Each LED in the floodlight has its own lens, and something must centre that lens and fix its height. That is this part: 24 to a light, 72,000 a year.

Take the circuit board's face as zero and the LED's centre as the axis. Keep a 10 mm circle round the LED free. The board has two 2.2 mm holes, 10.5 mm to either side of the axis and 1.9 mm deep, with a soft pad below that mustn't be touched.

The lens has a rim 33 mm in diameter, from 13 to 15 mm high. Below the rim it is a cone, from 29.9 mm across down to 13 mm at a height of 1.5. The cone works by total reflection, so nothing may touch it. A flat mask at 15 mm presses the lens down and must bear on the lens alone. Neighbouring LEDs are 37 mm away. Near the board's edge, screw heads 5.6 mm across and 2.4 mm high stand on the board, their centres as little as 18.5 mm from the axis. The board may reach about 95 C.

A thin cup that touches the lens only at its rim meets the brief. It is injection moulded in white polycarbonate, which bears 95 C, with walls of about 1.2 mm and draft toward the open end.

The rim drops into a 33.2 mm bore and rests on a ledge at 13 mm, which carries its outer 0.7 mm. Below the ledge the wall leans inward more gently than the lens, so an air gap stays round the reflecting cone. The cup ends at 14.7 mm, 0.3 below the mask, so the mask can press only on the lens.

At its widest the cup is 35.6 mm across, which leaves 1.4 mm to the next one. It is narrower toward the board, and so clears the screw heads by 1.8 mm. Its floor has a 12 mm window for the LED. Two tapered pegs, 2 mm thick and 1.7 long, fit the board's holes and stop 0.2 mm above the pad.

The model, in CadQuery:

```python
"""Lens holder."""

import cadquery as cq

PLATE_T = 1.5
LED_BOARD_T = 0.4
STANDOFF = 15
LENS_D = 33
LENS_RIM = 2
HOLDER_WALL, HOLDER_FOOT, HOLDER_WINDOW, PEG, PEG_AT = 1.2, 26.4, 12, 2, 10.5

seat, rim, wall = STANDOFF - LENS_RIM, LENS_D / 2 + 0.1, HOLDER_WALL
foot, window, top = HOLDER_FOOT / 2, HOLDER_WINDOW / 2, STANDOFF - 0.3

holder = (
    cq.Workplane("XZ")
    .polyline([
        (window, 0), (foot, 0), (rim + 0.2, seat - wall), (rim + wall - 0.1, seat - wall), (rim + wall, top), (rim + 0.05, top),
        (rim, seat), (rim - 0.8, seat), (foot - wall + 0.3, wall), (window + 0.1, wall),
    ])
    .close()
    .revolve(360, (0, 0, 0), (0, 1, 0))
)

peg = cq.Solid.makeCone(
    PEG / 2, PEG / 2 - 0.05, LED_BOARD_T + PLATE_T - 0.2,
    cq.Vector(0, 0, 0), cq.Vector(0, 0, -1),
)
pegs = cq.Workplane("XY").pushPoints([(0, -PEG_AT), (0, PEG_AT)]).eachpoint(peg)

result = holder.union(pegs)
```
